Design the outer wall of a glass vacuum flask for liquid nitrogen. Heights are measured down from the rim's highest point.

The inner wall is finished: borosilicate, Ø94 outside, with a round bottom centred 200 down. Its mouth flares out to a crown circle of Ø102.5, where it is 4 thick and has an outside radius of 6.25. The two are fused there. The gap between them is silvered and pumped to 5 × 10⁻⁶ mbar, through a tube of Ø10 with a 2 wall joined at the lowest point.

The flask goes into a casing of Ø123.2 bore. A rubber ring, which needs 3.5 mm a side, grips the top. A foam seat below will be cut to suit, and the casing's floor is 293 down.

Outside air presses with 1 bar. Allow a buckling margin of at least 4. We make 300 a year.

It has to fuse to borosilicate, so it is borosilicate, worked from tube on the glass lathe. Ø115 leaves 4.1 mm a side in the casing for the rubber. With a 2 mm wall it also leaves an even gap of 8.5 round the inner flask, because the round bottoms share a centre.

As a long tube it buckles at 63,000 × 2³ / (4 × 0.96 × 56.5³) = 0.73 MPa, seven times the air's load.

The mouth turns in on a 6.25 radius to meet the crown at Ø102.5. Over the last 20 mm before that roll the wall thickens from 2 to 4, to match the other rim and carry the air's push on the inner flask.

At the bottom an open stem of Ø10, 8 long, matches the pump tube. It lets silvering solution in and out, and later the air. A 4 mm blend at its root avoids a sharp corner in the glass.

The model, in build123d:

```python
"""Outer flask."""

from build123d import *

FLASK_R = 57.5
MOUTH_R, DEWAR_DEPTH, FLASK_WALL = 45, 245, 2
RIM_WALL, RIM_TAPER = 4, 20  # glass gathered at the rim, which bears the air's load on the inner flask
STEM_R, STEM_L, STEM_BLEND = 5, 8, 4  # open stem, through which the gap is silvered and pumped
TIP_L = 12  # what is left of the pump tube once it is melted shut
RIM_ROLL = (FLASK_R - MOUTH_R) / 2
CROWN_R = MOUTH_R + RIM_ROLL
FLASK_H = DEWAR_DEPTH - MOUTH_R  # from the centre of the round bottoms to the rim
STEM_END = -FLASK_R - STEM_L


def flask_side(side):
    """Wall of the outer (1) or inner (-1) flask, thickening as it rolls over to the crown of the rim."""
    shoulder = FLASK_H - RIM_ROLL
    air, thin, thick = [CROWN_R + side * (RIM_ROLL - wall) for wall in (0, FLASK_WALL, RIM_WALL)]
    with BuildSketch() as section:
        with BuildLine():
            Polyline((air, shoulder), (air, 0), (thin, 0), (thin, shoulder - RIM_TAPER), (thick, shoulder))
            for radius in RIM_ROLL, RIM_ROLL - RIM_WALL:
                CenterArc((CROWN_R, shoulder), radius, 90, -side * 90)
            Line((CROWN_R, FLASK_H), (CROWN_R, FLASK_H - RIM_WALL))
        make_face()
    return section.sketch


def outer_flask_section():
    """Round bottom about the origin with the open pump stem, and a mouth turned in."""
    side = flask_side(1)
    with BuildSketch() as section:
        Circle(FLASK_R)
        with Locations((0, -FLASK_R)):
            Rectangle(2 * STEM_R, 2 * (STEM_L + TIP_L))
        fillet(section.vertices().filter_by_position(Axis.Y, -FLASK_R, 1 - FLASK_R), STEM_BLEND)
        offset(amount=-FLASK_WALL, mode=Mode.SUBTRACT)
        split(bisect_by=Plane.ZX.offset(STEM_END))
        split(bisect_by=Plane.XZ)
        split(bisect_by=Plane.YZ)
        add(side)
    return section.sketch


section = outer_flask_section()

with BuildPart() as piece:
    with BuildSketch(Plane.XZ):
        add(section)
    revolve()

result = piece.part
```
